Each boot of a white toy robot carries a black detail on its instep, set in a pocket of the body's front shell. Design that detail; one shape serves both boots, 400,000 a year.

Datum: midway between two 2.6 mm holes in the shell, on the rear face of the pads they pass through. x is across, y forward, z up.

- Holes: at x = ±7, z = 0, running along y.
- Pocket floor: 3.5 mm forward of the datum at z = 0, its top leaning back by 28 degrees.
- Pocket outline, seen from in front, as smooth curves through (0, 7.4), (±7, 7.7), (±11.6, 8.1), (±13.4, 5.3), (±14.3, -1), (±13.2, -4.9), (±10.6, -5.3), (±6, -4.2) and (0, -3.7). The pocket's wall stands 0.1 mm outside these curves at the top of the floor and 0.2 mm at its foot, and opens by 1 degree toward the front.
- The visible face should be rounded like a roll, and stay within 16 mm forward of the datum.
- Load: a child's press of 110 N. It must not come out in small hands.

This is a small coloured detail with a curved face, so I mould it in black ABS, separate from the white shell. That avoids masking and paint.

The outline follows the pocket and narrows by 1 degree toward the front, so it drops in and leaves the mould. The back is cut to the 28 degree floor, and the whole rim seats. The face is part of a barrel of 14.6 mm radius that falls away near both ends.

A solid block would sink, so I hollow it from behind to 1.4 mm at the face and about 1.2 mm at the sides. The rim is some 78 mm long, and a 110 N press puts about 110/(78 × 1.2) = 1.2 MPa on it.

Two 2.4 mm pegs run back through the holes and are staked to heads 4.2 mm across. The part is symmetrical left to right, so it fits either boot.

A round peg would be 2.6 mm thick where it springs from the 1.4 mm face, and would leave a sink mark there. So each is a cross of blades that taper, to leave the mould, from 0.8 mm thick at the face to 0.6 mm at the pads. It is still 2.4 mm across there, and reaches 3.3 mm behind the pads before staking, to fill the same head. A 90 N pull puts 45/2.5 = 18 MPa on each, which ABS bears.

CAD program (build123d, mm):

```python
"""Instep detail, drawn as fitted, with its pegs staked. Forward is -y here, and the brief's datum lies at (0, -24.2, 42.5)."""

import math
from functools import cache
from build123d import *

SEAM = (0.6, 0, 0.8)  # a round feature along y begins clear of the middle plane
S = "smooth"  # marks a point of an outline that is no corner
DRAFT = math.tan(math.radians(1))
RIB_DRAFT = math.tan(math.radians(0.6))
INSTEP = ((0, 49.9, S), (7, 50.2, S), (11.6, 50.6, S), (13.4, 47.8, S), (14.3, 41.5, S), (13.2, 37.6, S), (10.6, 37.2, S), (6, 38.3, S),
          (0, 38.8, S))
INSTEP_ROLL = (-22.6, 38, 14.6, 12.9)  # its face is a barrel: y and z of the axis, radius in the middle and at the ends
INSTEP_SEAT = (-27.2, 43.5, 28)  # y, z and lean of its pocket's floor
INSTEP_PEGS, INSTEP_PAD_Y = ((-7, 42.5), (7, 42.5)), -24.2
PEG_D = 2.4
PEG_BLADE = (0.8, 0.6)  # a peg is a cross of blades, so that the face doesn't sink: their thickness at the face and at the pads
PEG_TIP = 3.3  # it reaches so far behind the pads before it is staked
STAKE = (4.2, 0.9)  # a peg's head: diameter and height


def curve(points, closed=False):
    return Edge.make_spline(points, periodic=closed, parameters=list(range(len(points) + closed)))


def whole(half):
    """An outline from its half, which begins and ends at x = 0."""
    ends = [[] if len(p) == 2 and len(q) == 2 and p[1] == q[1] else [p] for p, q in ((half[0], half[1]), (half[-1], half[-2]))]
    return (*ends[0], *half[1:-1], *ends[1], *((-x, *rest) for x, *rest in half[-2:0:-1]))


@cache
def strokes(outline, step=None):
    """An outline from corner to corner, as points with the way in which each moves when it grows."""
    flat = [Vector(p[0], 0, p[1]) for p in outline]
    hand = math.copysign(1, sum(a.X * b.Z - a.Z * b.X for a, b in zip(flat, flat[1:] + flat[:1])))
    corners = [k for k, p in enumerate(outline) if len(p) == 2]
    spans = [(flat * 2)[a:b + 1] for a, b in zip(corners, corners[1:] + [corners[0] + len(flat)])] if corners else [flat + flat[:1]]
    out = []
    for span in spans:
        edge = Edge.make_spline(span, tangents=None if corners else [(span[1] - span[-2]).normalized()] * 2, scale=False)
        count = 1 if len(span) == 2 and not step else max(round(edge.length / (step or 1.8)), 2)
        out.append([[edge @ (k / count), (edge % (k / count)).cross(Vector(0, -hand, 0))] for k in range(count + bool(corners))])
    if not corners:
        return out
    mitres = [((a := before[-1][1]) + (b := after[0][1])) / (1 + a.dot(b)) for before, after in zip(out[-1:] + out, out)]
    along = lambda way: way.cross(Vector(0, 1, 0))
    slides = [(start.dot(along(run[0][1])), end.dot(along(run[-1][1]))) for run, start, end in zip(out, mitres, mitres[1:] + mitres[:1])]
    return [[(p, way + along(way) * (first + (last - first) * k / (len(run) - 1))) for k, (p, way) in enumerate(run)]
            for run, (first, last) in zip(out, slides)]


def traced(outline, place, step=None):
    """The wire of an outline, each point put by place(point, outward)."""
    runs = [[place(*p) for p in stroke] for stroke in strokes(outline, step)]
    return Wire([Edge.make_line(*run) if len(run) == 2 else curve(run, len(runs) == 1) for run in runs])


def prism(outline, y0, y1, grow=0, draft=DRAFT):
    """An outline in x and z, grown, drawn from y0 to y1 and narrowing on the way."""
    ends = (y0, grow), (y1, grow - draft * abs(y1 - y0))
    return Solid.make_loft([traced(tuple(outline), lambda p, out: p + out * g + Vector(0, y, 0)) for y, g in ends], ruled=True)


def rounded(points, plane=Plane.XY):
    """A polygon; a third number rounds that corner."""
    with BuildSketch() as sketch:
        Polygon(*[p[:2] for p in points], align=None)
        for x, y, radius in (p for p in points if len(p) == 3):
            fillet(sketch.vertices().sort_by_distance((x, y, 0))[0], radius)
    return plane * sketch.sketch.face()


def turned(profile, plane=Plane.XY):
    """A profile of radius and height, turned about the plane's normal."""
    return plane * Solid.revolve(rounded(profile, Plane.XZ), 360, Axis.Z)


def block(xs, ys, zs):
    return Solid.make_box(*(abs(b - a) for a, b in (xs, ys, zs)), Plane((min(xs), min(ys), min(zs))))


def peg(x, z, root, face, staked):
    """A cross of blades from root through a wall whose inner face lies at y = face; staked, it has its head."""
    r, (head_d, head), (thick, thin) = PEG_D / 2, STAKE, PEG_BLADE
    tip = ((r, 0), (head_d / 2, 0), (r, head)) if staked else ((r, PEG_TIP),)
    blank = turned(((0, root - face), (r + RIB_DRAFT * (face - root), root - face), *tip, (0, tip[-1][1])),
                   Plane((x, face, z), SEAM, (0, 1, 0)))
    corner = ((thick / 2, thick / 2), (r + 1, thick / 2), (r + 1, r + 1), (thick / 2, r + 1))  # between two blades
    gaps = [prism([(x + a * u, z + b * v) for u, v in corner], root, face + (0 if staked else PEG_TIP),
                  draft=(thin - thick) / 2 / (face - root)) for a in (-1, 1) for b in (-1, 1)]
    return blank - gaps


INSTEP_FLOOR = Pos(0, *INSTEP_SEAT[:2]) * Rot(-INSTEP_SEAT[2], 0, 0)


def instep_seat(behind=0):
    """All that lies in front of the instep pocket's floor."""
    return INSTEP_FLOOR * block((-30, 30), (-40, behind), (-30, 30))


def instep_roll(off=0):
    y, z, middle, end = INSTEP_ROLL
    with BuildPart() as roll:
        with BuildSketch(Plane((0, y, z), (1, 0, 0), (0, 0, 1))):
            with BuildLine():
                half = ((15, end - 0.9), (13, end + 0.7), (10, middle), (5, middle - 0.15))
                crown = Spline(*[(-x, r + off) for x, r in half], *[(x, r + off) for x, r in half[::-1]])
                Polyline(crown @ 1, (15, 0), (-15, 0), crown @ 0)
            make_face()
        revolve(axis=Axis((0, y, z), (1, 0, 0)))
    return roll.part


staked = True

with BuildPart() as detail:
    add(prism(whole(INSTEP), -20, -42, 0.1) & instep_roll() & instep_seat())
    add(prism(whole(INSTEP), -19, -42, -1.1) & instep_roll(-1.4), mode=Mode.SUBTRACT)
    add([peg(x, z, INSTEP_ROLL[0] - INSTEP_ROLL[2] + 1.5, INSTEP_PAD_Y, staked) for x, z in INSTEP_PEGS])

result = detail.part
```
